The user shuts a juicer's lid with this hand lever, and it is the most visible part on the side. Datum is the lower pin; heights go up from it, distances out from the machine's flat side. With the lever shut:
- lower pin 5.5 mm out, upper pin at 99.3 mm height and 5.4 mm out; both 3 mm in diameter and 24 mm long;
- on the lower pin, a link 17.5 mm wide that stands out to 13.3 mm;
- behind you, a bracket 14.2 mm wide, out to 13.5 mm and up to 112 mm height.

Open, the pins stand 26 and 10.5 mm out, and the lid's ledge, 10.6 mm wide and 7.4 mm out, must lift past your top end. The pins pull apart with 44 N. Fingers press the tail with about 35 N, and the tail must then stop on the machine's side. Wet hands, fruit acid. 200,000 a year.

The lever has to hide link and bracket and feel good in the hand, so it is a hollow shell, open at the back. ABS moulds cleanly and takes silver paint.

It is 146 mm long and 26 mm wide, with 1.8 mm walls and a crown 16.5 mm out, which clears the bracket inside. The tail reaches 26 mm below the lower pin for the fingers.

Pads inside the walls carry the pins and stand 18 mm apart, just wider than the link. Each bears on at least 2.5 mm of pin, so 22 N gives 3 MPa at most. The pin holes open on one side only, which keeps the other face clean.

Two ribs with 0.2 mm of play steady the lever on the bracket. Two more near the tail land on the machine's side as the stop.

Open, the lever tilts and its top end would foul the ledge by about 3 mm. A notch 14 mm wide and 3.8 mm deep lets it past.

The model, in OpenSCAD:

```openscad
// Lever.

$fn = 96;

DRAFT = 0.5;
LEVER_W = 26;
LEVER_BACK = 2.5;
LEVER_EDGE = 14.5;
LEVER_CROWN = 16.5;
LEVER_WALL = 1.8;
LEVER_ENDS = [99, 245];
END_ANGLE = 21;
PIN_L = 24;
LEVER_HOLE = 2.98;
PIVOT_Z = 145;
PIVOT_OUT = 8.3;
BRACKET_W = 14.2;
STEADY_Z = 200;
LINK_L = 20;
LINK_W = 17.5;
LINK_PAST = 8;
HOOK_Z = 224.5;
HOOK_OUT = 5.4;
LEVER_NOTCH = [14, 3.8];
KNEE_Z = PIVOT_Z - LINK_L * cos(LINK_PAST);
KNEE_OUT = PIVOT_OUT - LINK_L * sin(LINK_PAST);
LEVER_PINS = [[0, KNEE_OUT], [HOOK_Z - KNEE_Z, HOOK_OUT]];
eps = 0.01;

// Extrudes rectangles from z0 to z1, narrowing toward z1.
module raised(w, h, points, z0, z1, draft = DRAFT) {
    height = abs(z1 - z0);
    inward = 2 * height * tan(draft);
    for (p = points)
        translate([p[0], p[1], z0])
            rotate([z1 < z0 ? 180 : 0, 0, 0])
                linear_extrude(height = height, scale = [(w - inward) / w, (h - inward) / h])
                    square([w, h], center = true);
}

// Crowned section with rounded shoulders; it runs on below the back, where the side profile trims it.
module lever_section(inset) {
    half = LEVER_W / 2 - inset;
    edge = LEVER_EDGE - 0.7 * inset;
    crown = LEVER_CROWN - inset;
    lean = 0.2;
    skirt = 2;
    foot = half + skirt * lean / (edge - LEVER_BACK);
    rise = crown - edge;
    r = (pow(half - lean, 2) + pow(rise, 2)) / (2 * rise);
    a = asin((half - lean) / r);
    steps = 48;

    offset(r = 1) offset(delta = -1)
        polygon(concat(
            [[-foot, LEVER_BACK - skirt], [foot, LEVER_BACK - skirt]],
            [for (i = [0 : steps])
                let (t = a * (1 - 2 * i / steps))
                [r * sin(t), crown - r + r * cos(t)]]
        ));
}

module lever_body(inset, below = 0) {
    low = LEVER_ENDS[0] - KNEE_Z + inset;
    high = LEVER_ENDS[1] - KNEE_Z - inset;
    end_lean = LEVER_CROWN * tan(END_ANGLE);
    flare = below * tan(END_ANGLE);

    intersection() {
        translate([0, high, 0])
            rotate([90, 0, 0])
                linear_extrude(height = high - low)
                    lever_section(inset);
        rotate([90, 0, 90])
            linear_extrude(height = 2 * LEVER_W, center = true)
                polygon([
                    [low - flare, LEVER_BACK - below],
                    [high + flare, LEVER_BACK - below],
                    [high - end_lean, LEVER_BACK + LEVER_CROWN],
                    [low + end_lean, LEVER_BACK + LEVER_CROWN]
                ]);
    }
}

module body() {
    difference() {
        lever_body(0);
        lever_body(LEVER_WALL, eps);
    }

    // Pads with ears take the pins; ribs steady it sideways on the bracket, and stop its tail on the skin
    for (s = [-1, 1]) {
        pads = [for (p = LEVER_PINS) [s * (LINK_W / 2 + 2.05), p[0]]];
        steady = [[s * (BRACKET_W / 2 + 2.2), STEADY_Z - KNEE_Z]];
        tail = [[s * 9.8, LEVER_ENDS[0] - KNEE_Z + 10]];
        raised(3.6, 8, pads, LEVER_EDGE - 0.55, 1.3);
        raised(4, 1.6, steady, LEVER_EDGE - 0.3, LEVER_BACK);
        raised(3, 1.6, tail, LEVER_EDGE - 0.3, 0);
    }
}

module pin_holes() {
    for (p = LEVER_PINS)
        translate([-LEVER_W / 2, p[0], p[1]])
            rotate([0, 90, 0])
                cylinder(d = LEVER_HOLE, h = LEVER_W / 2 + PIN_L / 2 - 0.5);
}

// Room for the ledge as the lid lifts
module lever_notch() {
    raised(LEVER_NOTCH[0], 10, [[0, LEVER_ENDS[1] - KNEE_Z]],
           LEVER_BACK - eps, LEVER_BACK + LEVER_NOTCH[1], 2);
}

difference() {
    body();
    pin_holes();
    lever_notch();
}
```
